The mower's hood needs its lower left side, the piece by which the hood also stands on the frame. Coordinates are x forward, y left, z up, in mm, from one datum on the ground at the machine's middle.

In front it meets the nose along a line from (435, 372, 456) to (399.5, 356, 341). Above, it meets the upper side along a line from (435, 372, 456) to (56, 383, 410). The frame offers a ledge that rises from z = 320 at x = 188 to z = 340 at x = 404, with tapped M6 holes at x = 208 and 278, y = 342. Behind the ledge, the frame's edge climbs through (125, 370) to (56, 409) in x and z; stay just above it.

It carries its share of an 18 kg hood, shaken by an engine, outdoors. Hands will touch it. 300 a year.

Two of the edges share a corner, so one flat facet can pass through both, and the panel needs only a single bend. I cut it from 1.5 mm DC01 by laser, which costs no tooling for an odd outline like this.

The bend is at the bottom. A foot turns inward onto the ledge and follows its slope from x = 192 to 394, reaching in to y = 334. That puts both 6.6 mm screw holes on flat metal inside the hood, where no head shows. The long foot also spreads the hood's weight and stiffens the lower edge against the engine's shake.

The rear edge follows the frame's climb without resting on it.

Free edges are broken by 0.3 mm on both faces for the hands. The exception is the inner edge at the nose, which stays sharp: there the sheets touch for their corner weld.

The model, in CadQuery:

```python
"""Left lower panel."""

import math
import cadquery as cq

CLEAR = {3: 3.4, 4: 4.5, 5: 5.5, 6: 6.6, 8: 9, 10: 11, 12: 13.5}  # clearance holes
EDGE_BREAK = 0.3  # brushed onto both faces of the large blanks before they are folded, and drawn on those that a hand meets
APRON_REAR = (404, 340)
LEDGE_REAR, LEDGE_Y, LEDGE_SCREW_X, LEDGE_SCREW_Y = (188, 320), 334, (208, 278), 342  # screws
BOX_TOP = 458
TOWER = [(125, 370), (-30, BOX_TOP)]  # the side plate's rise behind the track
SKIN = 1.5
NOSE_TIP = cq.Vector(542, 194, 408)
NOSE_CHIN = cq.Vector(509, 151, 252)
NOSE_CHEEK = cq.Vector(435, 372, 456)
SIDE_LEAN = 0.24
CREASE_REAR, CHEEK_FOOT_Y = (56, 410), 356


def through(a, b, c):
    return cq.Plane(a, b - a, (b - a).cross(c - a))


def on(plane, x=None, y=None, z=None):
    """The point of a plane that has the two given coordinates."""
    known, normal = cq.Vector(x or 0, y or 0, z or 0), plane.zDir
    free = cq.Vector(*(float(v is None) for v in (x, y, z)))
    return known + free * ((plane.origin - known).dot(normal) / free.dot(normal))


def meet(p, q, r):
    """The corner of three planes."""
    a, b, c = p.zDir, q.zDir, r.zDir
    total = b.cross(c) * a.dot(p.origin) + c.cross(a) * b.dot(q.origin) + a.cross(b) * c.dot(r.origin)
    return total * (1 / a.dot(b.cross(c)))


LEDGE = through(
    cq.Vector(APRON_REAR[0], -1, APRON_REAR[1]),
    cq.Vector(APRON_REAR[0], 1, APRON_REAR[1]),
    cq.Vector(LEDGE_REAR[0], 1, LEDGE_REAR[1]),
)
LEDGE_TOP = cq.Plane(LEDGE.toWorldCoords((0, 0, SKIN)), LEDGE.xDir, LEDGE.zDir)
CHEEK = through(NOSE_CHEEK, NOSE_TIP, NOSE_CHIN)
FLANK = cq.Plane(NOSE_CHEEK, (-1, 0, 0), (0, 1, SIDE_LEAN))
CREASE_END = on(FLANK, x=CREASE_REAR[0], z=CREASE_REAR[1])
CHEEK_FOOT = meet(CHEEK, LEDGE_TOP, cq.Plane.XZ(origin=(0, CHEEK_FOOT_Y, 0)))
CHEEK_SEAM = (NOSE_CHEEK, CHEEK_FOOT)  # the corner weld between cheek and lower panel
SKIRT = through(*CHEEK_SEAM, CREASE_END)


def make_left_lower_panel(edge=EDGE_BREAK):
    front, rear = (
        meet(SKIRT, LEDGE_TOP, cq.Plane.YZ(origin=(x, 0, 0)))
        for x in (APRON_REAR[0] - 10, LEDGE_REAR[0] + 4)
    )

    # both sheets are drawn from the front end of the bend line, with x along it
    along = rear - front
    length = along.Length
    skirt = cq.Plane(front, along, SKIRT.zDir)
    ledge = cq.Plane(front, along, LEDGE.zDir)
    angle = (-skirt.yDir).getAngle(ledge.yDir)
    setback = SKIN * math.tan(angle / 2)

    # upright panel; the root of the seam stays sharp for its weld
    corners = [
        CHEEK_FOOT,
        rear,
        on(SKIRT, x=TOWER[0][0] + 2, z=TOWER[0][1] + 2.5),
        CREASE_END,
        NOSE_CHEEK,
    ]
    seam_root = (NOSE_CHEEK + CHEEK_FOOT) * 0.5
    panel = (
        cq.Workplane(skirt)
        .polyline([skirt.toLocalCoords(p) for p in corners])
        .close()
        .extrude(SKIN)
        .edges(
            -cq.selectors.ParallelDirSelector(skirt.zDir)
            - cq.selectors.NearestToPointSelector(seam_root.toTuple())
        )
        .chamfer(edge)
    )

    # room for the bend, and a relief where the panel's edge runs on
    relief = (
        cq.Workplane(skirt)
        .polyline([
            (-2, -1),
            (length + 6 * setback, -1),
            (length + 6 * setback, setback),
            (0, setback),
            (0, setback + SKIN),
            (-2, setback + SKIN),
        ])
        .close()
        .extrude(SKIN)
    )
    panel = panel.cut(relief)

    # ledge with its screw holes
    front_in, rear_in = (
        ledge.toLocalCoords(on(LEDGE_TOP, x=p.x, y=LEDGE_Y)) for p in (front, rear)
    )
    shift = setback * front_in.x / front_in.y  # the ledge's ends are not square to the bend
    screws = [
        ledge.toLocalCoords(on(LEDGE_TOP, x=x, y=LEDGE_SCREW_Y)) for x in LEDGE_SCREW_X
    ]
    flange = (
        cq.Workplane(ledge)
        .polyline([
            (shift, setback),
            (length + shift, setback),
            (rear_in.x, rear_in.y),
            (front_in.x, front_in.y),
        ])
        .close()
        .extrude(-SKIN)
        .edges(
            -cq.selectors.ParallelDirSelector(ledge.zDir)
            - cq.selectors.ParallelDirSelector(ledge.xDir)
        )
        .chamfer(edge)
        .pushPoints([(p.x, p.y) for p in screws])
        .hole(CLEAR[6])
    )

    # bend
    bend = (
        cq.Workplane(cq.Plane(skirt.toWorldCoords((0, setback, 0)), along, -skirt.yDir))
        .rect(length + shift, SKIN, centered=False)
        .revolve(math.degrees(angle), (0, -SKIN), (1, -SKIN))
    )

    return panel.union(bend).union(flange)


result = make_left_lower_panel()
```
